This closes the front of a pool cleaner's +y reversing gearbox. Measure from the machine's centre and the floor, x aft.

- The housing ends at x −27 round a room y 108 to 166.6, z 64 to 118.6. Its lugs for 3.5 mm screws are at (y, z) = (157, 123.5), (141, 123.5) and (102.2, 86); the first and last have collars 5.4 across, 1 high.
- You hold a ball bearing, 22 × 6, axis (124, 103), front face x −50.
- You hold two 3 mm pins at (128, 82.4) and (149, 82), starting at x −50.3. Gears 29.2 across begin on them at x −43 and −39.
- A rocker's round boss, radius 13.2, must stop with its axis at x 0, z 103; touch it at y 161.5.
- A deck guide stands at x −53.3.

Bearing thrust reaches 31 N. Flooded, chlorinated. 100,000 a year.

Bearing, pins and stop must all agree with each other, so I put them in one moulding; ASA suits the chlorinated water.

It is a cup with 2.4 mm walls on a 3 mm flange. The cup covers only the gears and the bearing and ends at x −53, just clear of the guide. Its draft of about 1.3° lets it leave the mould.

Two of the three screw holes are counterbored 5.5 mm to fit over the housing's collars. They set the cover's position, and so line up the shaft and pins with their seats in the housing.

The bearing presses into a seat with six small crush ribs, which take up moulding scatter. Its floor carries the thrust into the end wall. The pins sit in bosses that end 0.05 mm short of the first gears and so keep them in place endwise.

The rocker's stop is a 4.4 mm post on the flange, reaching to x −13.25. It sets the depth of the reverse mesh.

The part in FreeCAD (millimetres):

```python
"""Gearbox cover B."""

import math

import FreeCAD as App
import Part
from FreeCAD import Vector

WALL = 3
DRAFT = 0.7  # degrees, on ribs, bosses and bores
CLEAR = 3.9
BOSS = 7.5
PIN = 3
DRIVE_BEARING = (10, 22, 6)
SHAFT_Z = 103
INPUT_Y = 124
CAM_Y = 149
CAM_Z = 82
TIMING_MODULE = 1
TIMING_PINION = 14
TIMING_WHEEL = 28
STACK_X = -43
STACK_STEP = 4
STACK_PLAY = 0.05
BOX_FRONT, BOX_SPLIT, BOX_REAR = -53, -27, 35.5
BOX_WALL, BOX_DRAFT, BOX_SCREWS = 2.4, 0.55, ((157, 123.5), (141, 123.5), (102.2, 86))
ROCKER_BOSS_R = 13.2
ROCKER_STOP_Y = 161.5
COWL_STAY = (-10, 141, 127.2)  # on the gearbox
X, Z = Vector(1, 0, 0), Vector(0, 0, 1)


class Via(tuple):
    """The middle point of an arc in an outline."""


def tan(degrees):
    return math.tan(math.radians(degrees))


def moved(points, change):
    return [Via(change(*p)) if isinstance(p, Via) else change(*p) for p in points]


def inset(points, by):
    """The outline moved inward all round."""
    corners = [Vector(p[0], p[1], 0) for p in points]
    trios = list(zip(corners[-1:] + corners, corners, corners[1:] + corners[:1]))
    way = math.copysign(1, sum(b.cross(c).z for _, b, c in trios))
    out = []
    for p, (a, b, c) in zip(points, trios):
        n, m = Z.cross(b - a).normalize(), Z.cross(c - b).normalize()
        q = b + (n + m) * (way * by / (1 + n.dot(m)))
        out.append(Via((q.x, q.y)) if isinstance(p, Via) else (q.x, q.y))
    return out


def outline(points, x):
    """A wire at x from corners (y, z) and the middle points of arcs."""
    spots, edges = [Vector(x, p[0], p[1]) for p in points], []
    for k, p in enumerate(points):
        if not isinstance(p, Via):
            a, b, c = (spots[(k + i) % len(spots)] for i in range(3))
            if isinstance(points[(k + 1) % len(points)], Via):
                edges.append(Part.Arc(a, b, c).toShape())
            else:
                edges.append(Part.LineSegment(a, b).toShape())
    return Part.Wire(edges)


def pad(points, start, end):
    """An outline extruded along x."""
    return Part.Face(outline(points, start)).extrude(Vector(end - start, 0, 0))


def peg(d, start, end, draft=DRAFT):
    """A boss or cored hole, d across at its start."""
    start = Vector(*start)
    way = Vector(*end) - start
    if draft:
        return Part.makeCone(d / 2, d / 2 - way.Length * tan(draft), way.Length, start, way)
    return Part.makeCylinder(d / 2, way.Length, start, way)


def turned(profile, y, z):
    """A profile of (radius, x) revolved about an axis along x."""
    points = [Vector(x, y + r, z) for r, x in profile]
    face = Part.Face(Part.makePolygon(points + points[:1]))
    return face.revolve(Vector(0, y, z), X, 360)


def seat(r, floor, mouth):
    """Profile points of a bearing's drafted seat, with a lead-in."""
    return [(r + 0.1, floor), (r + 0.18, mouth - 0.5), (r + 0.55, mouth)]


def crush_ribs(r, floor, mouth, y, z):
    """Six straight ribs in a seat, which take up the moulding's scatter and grip the bearing along its width."""
    profile = [(0, floor - 0.3), (0.6, floor - 0.3), (0.6, mouth - 1.6), (0.2, mouth - 0.6), (0, mouth - 0.6)]
    rib = turned(profile, y + r + 0.56, z)
    return [rib.rotated(Vector(0, y, z), X, 60 * k + 30) for k in range(6)]


INPUT_SEAT = STACK_X - 7
STACK_CENTRES = TIMING_MODULE * (TIMING_PINION + TIMING_WHEEL) / 2


def stack_axis():
    """The first stack pin lies as far from the input shaft as from the cams."""
    a, b = Vector(INPUT_Y, SHAFT_Z, 0), Vector(CAM_Y, CAM_Z, 0)
    p = (a + b) * 0.5 + (b - a).cross(Z).normalize() * math.sqrt(STACK_CENTRES**2 - (b - a).Length ** 2 / 4)
    return p.x, p.y


STACK_Y, STACK_Z = stack_axis()
BOX_FLOOR = [(108.5, CAM_Z), Via((113.6, 69.6)), (126, 64.5), (148.5, 64.5), Via((160.9, 69.6)), (166, CAM_Z)]
BOX_ROOM = [*BOX_FLOOR, (166, 116), Via((165.4, 117.4)), (164, 118), (112.5, 118), Via((109.7, 116.8)), (108.5, 114)]
STACK_ROOM = [*BOX_FLOOR, Via((164.2, 89.8)), (159, 96), (132.5, 115.5), (119, 115.5), Via((111.5, 112)), (108.5, 104.5)]


def box_wall(room, end, t):
    """A cup from the gearbox's split to its end, or with t = 0 the room in it."""
    floor = end + math.copysign(BOX_WALL - t, BOX_SPLIT - end)
    wide = outline(inset(room, -t - (BOX_REAR - BOX_SPLIT) * tan(BOX_DRAFT)), BOX_SPLIT)
    return Part.makeLoft([wide, outline(inset(room, -t), floor)], True, True)


def box_ear(y, z, r):
    """The lug for a screw, on the gearbox's top or inner wall."""
    u, v = (0, -1) if z > SHAFT_Z else (1, 0)
    return moved([(5, -r * 0.6), (0, -r), Via((-r, 0)), (0, r), (5, r * 0.6)], lambda a, b: (y + a * u - b * v, z + a * v + b * u))


def box_seats(cover, floor, bearing, ends):
    """Adds to a gearbox's end wall the input bearing's seat and the sockets of the stack pins."""
    r, mouth = DRIVE_BEARING[1] / 2, bearing + DRIVE_BEARING[2]
    cover = cover.fuse(peg(26.9, (floor, INPUT_Y, SHAFT_Z), (mouth, INPUT_Y, SHAFT_Z), 2.5))
    cover = cover.cut(turned([(0, floor), (9.2, floor), (9.5, bearing), *seat(r, bearing, mouth), (0, mouth)], INPUT_Y, SHAFT_Z))
    cover = cover.multiFuse(crush_ribs(r, bearing, mouth, INPUT_Y, SHAFT_Z))
    for (y, z), end in zip(((STACK_Y, STACK_Z), (CAM_Y, CAM_Z)), ends):
        cover = cover.fuse(peg(7.6, (floor, y, z), (end, y, z), 1.5))
        cover = cover.cut(peg(PIN + 0.02, (floor, y, z), (end, y, z), -0.55))
    return cover.removeSplitter()


def make_gearbox_cover_b():
    rim = (BOX_REAR - BOX_SPLIT) * tan(BOX_DRAFT) + BOX_WALL
    cover = box_wall(STACK_ROOM, BOX_FRONT, BOX_WALL)
    cover = cover.fuse(pad(inset(BOX_ROOM, -rim - 0.1), BOX_SPLIT, BOX_SPLIT - WALL)).removeSplitter()
    for y, z in BOX_SCREWS:
        cover = cover.fuse(pad(box_ear(y, z, BOSS / 2 + 0.2), BOX_SPLIT, BOX_SPLIT - WALL)).removeSplitter()
        cover = cover.cut(peg(CLEAR, (BOX_SPLIT, y, z), (BOX_SPLIT - WALL, y, z), 0))
        if y != COWL_STAY[1]:
            cover = cover.cut(peg(5.5, (BOX_SPLIT, y, z), (BOX_SPLIT - 1.05, y, z), 0))
    cover = cover.cut(box_wall(STACK_ROOM, BOX_FRONT, 0))
    cover = cover.fuse(peg(4.4, (BOX_SPLIT, ROCKER_STOP_Y, SHAFT_Z), (-ROCKER_BOSS_R - 0.05, ROCKER_STOP_Y, SHAFT_Z)))  # it sets the depth of the reverse mesh
    return box_seats(cover, BOX_FRONT + BOX_WALL, INPUT_SEAT, (STACK_X - STACK_PLAY, STACK_X + STACK_STEP - STACK_PLAY))


result = make_gearbox_cover_b()
Part.show(result)
```
